This plate is the floor of a 110 kg therapy cart and ties its wheels to its frame. From the plate's centre (x sideways, y toward the bed, mm), it takes four castors with M12 stems, whose wheels trail by 40 mm, at (±181, −236) and (±229, 236), four welded 30 mm square posts at (±150, ±140), and 60 mm of ballast held by M8 screws at (90 ± 100, ±88). It also takes an 80 mm fan blowing up at (62, −203) with M4 screws in two opposite corners of a 71.5 mm square, an M4 earth stud at (−150, −205), and eight plastic blocks that need 2 mm of float, at (±70, ±278) and about (±254, ±39). The surrounding skirt is barrel-shaped, 554 × 598 inside. On an uneven floor two castors may carry everything, 540 N each. We need 200 a year.

The hardest-worked place is between a front castor and its post, 124 mm apart. With the wheel trailing outward, 540 N makes 540 × 0.164 = 89 N m. Over a strip about 130 mm wide, 8 mm of S235 sees 89,000 / (130 × 8² / 6) = 64 MPa, which leaves room for bumps over thresholds.

A flat laser-cut plate does the whole job, and mild steel takes the welds. I follow the skirt's barrel shape at 546 × 590, which leaves 4 mm all round. About 7 mm of metal remains outside each front castor hole.

- Castor holes are 13 mm, with weld nuts above.
- Ballast, fan and earth screws are tapped straight into the plate.
- Block holes are 8 mm for 4.2 mm screws, which gives the float.
- Five 8 mm slots under the fan let air in and keep fingers out.

The part in build123d (millimetres):

```python
"""Base plate."""

from math import acos, cos, degrees, radians, sin
from build123d import *

SHELL_WALL = 4
SIDE_DRAFT = 2
SKIRT_Z = 142
REAR_FOOT = (-271, 275)  # y and z where the leaning rear face starts
SKIRT_ROWS = [(SKIRT_Z, 281, 303, 234, 75), (176, 281, 303, 234, 75), (183, 280, 302, 233, 74), (REAR_FOOT[1], 255, -REAR_FOOT[0], 217, 62)]
BASE_Z, BASE_T, BASE_INSET = 146, 8, 8
BALLAST_X = 90
BALLAST_SCREW = (100, 88)
BLOCK_HOLE_AT = 21
GLUE = 0.1
FLOAT_HOLE = 8
FOOT_BLOCK_X = 70
FOOT_BLOCK_Y = 40
FAN_AT = (62, -203)
FAN_HOLES = 71.5
EARTH_STUD_AT = (-150, -205)
REAR_CASTERS = (181, -236, -37)  # half track, y, and the way they trail
FRONT_CASTERS = (229, 236, 143)  # as wide as the skirt allows
CLEAR = {2.5: 2.9, 3: 3.4, 4: 4.5, 5: 5.5, 6: 6.6, 8: 9, 12: 13}
BASE_TOP = BASE_Z + BASE_T
CASTERS = [Pos(side * x, y, 0) * Rot(0, 0, turn) for x, y, turn in (REAR_CASTERS, FRONT_CASTERS) for side in (-1, 1)]


def corners_of(x, y):
    return [(x, y), (-x, y), (-x, -y), (x, -y)]


def on_face(points, z):
    return [Pos(x, y, z) for x, y in points]


def rod(diameter, z0, z1, points=((0, 0),), mode=Mode.ADD):
    with Locations(*on_face(points, (z0 + z1) / 2)):
        Cylinder(diameter / 2, abs(z1 - z0), mode=mode)


def bore(diameter, z0, z1, points=((0, 0),)):
    rod(diameter, z0, z1, points, Mode.SUBTRACT)


def drill(places, diameter, depth, above=0.0):
    """Holes that run down the Z axis of each place."""
    with Locations(*[place * Pos(0, 0, (above - depth) / 2) for place in places]):
        Cylinder(diameter / 2, depth + above, mode=Mode.SUBTRACT)


def body_plan(z, width, depth, corner, radius, inset=0.0, inset_ends=None):
    """The cart's barrel-shaped plan at one height."""
    width, corner, radius, depth = width - inset, corner - 0.8 * inset, radius - inset, depth - (inset if inset_ends is None else inset_ends)
    with BuildSketch(Plane.XY.offset(z)) as sketch:
        with BuildLine():
            for sy in (1, -1):
                for sx in (1, -1):
                    TangentArc((sx * width, 0), (sx * corner, sy * depth), tangent=(-sx * sin(radians(SIDE_DRAFT)), sy * cos(radians(SIDE_DRAFT))))
                Line((-corner, sy * depth), (corner, sy * depth))
        make_face()
        fillet([v for v in sketch.vertices() if abs(v.Y) > 1], radius)
    return sketch.sketch


def on_side_wall(row, y, side):
    """A place on the inside of the shell's side wall, with X pointing inward."""
    z, width, depth, corner, _ = row
    start, run = radians(SIDE_DRAFT), width - corner
    radius = (run ** 2 + depth ** 2) / (2 * (run * cos(start) - depth * sin(start)))
    turn = radians(90) - acos(abs(y) / radius + sin(start))
    x = width - SHELL_WALL - radius * (cos(start) - cos(turn))
    return Pos(side * x, y, z) * Rot(0, 0, (180 if side > 0 else 0) + degrees(turn) * side * (1 if y > 0 else -1)) * Pos(GLUE, 0, 0)


def foot_blocks(end):
    row = (BASE_TOP, *SKIRT_ROWS[0][1:])
    ends = [Pos(x, end * (row[2] - SHELL_WALL - GLUE), BASE_TOP) * Rot(0, 0, -90 * end) for x in (-FOOT_BLOCK_X, FOOT_BLOCK_X)]
    return ends + [on_side_wall(row, end * FOOT_BLOCK_Y, side) for side in (-1, 1)]


FOOT_BLOCKS = foot_blocks(-1) + foot_blocks(1)
BALLAST_SCREWS = [(BALLAST_X + x, y) for x, y in corners_of(*BALLAST_SCREW)]
FAN_SCREWS = [(FAN_AT[0] + x, FAN_AT[1] + y) for x, y in corners_of(FAN_HOLES / 2, FAN_HOLES / 2)]
FAN_SLOTS = [((FAN_AT[0], FAN_AT[1] + 14 * k), 2 * (38 ** 2 - (14 * k) ** 2) ** 0.5) for k in range(-2, 3)]


def block_holes(places):
    return [tuple((place * Pos(BLOCK_HOLE_AT, 0, 0)).position)[:2] for place in places]


with BuildPart() as plate:
    extrude(body_plan(0, *SKIRT_ROWS[0][1:], BASE_INSET), amount=BASE_T)
    drill([caster * Pos(0, 0, BASE_T) for caster in CASTERS], CLEAR[12], BASE_T)
    bore(8, 0, BASE_T, BALLAST_SCREWS)
    bore(FLOAT_HOLE, 0, BASE_T, block_holes(FOOT_BLOCKS))
    bore(4, 0, BASE_T, [*FAN_SCREWS[::2], EARTH_STUD_AT])
    with BuildSketch():
        for at, length in FAN_SLOTS:
            with Locations(at):
                SlotOverall(length, 8)
    extrude(amount=BASE_T, mode=Mode.SUBTRACT)

result = plate.part
```
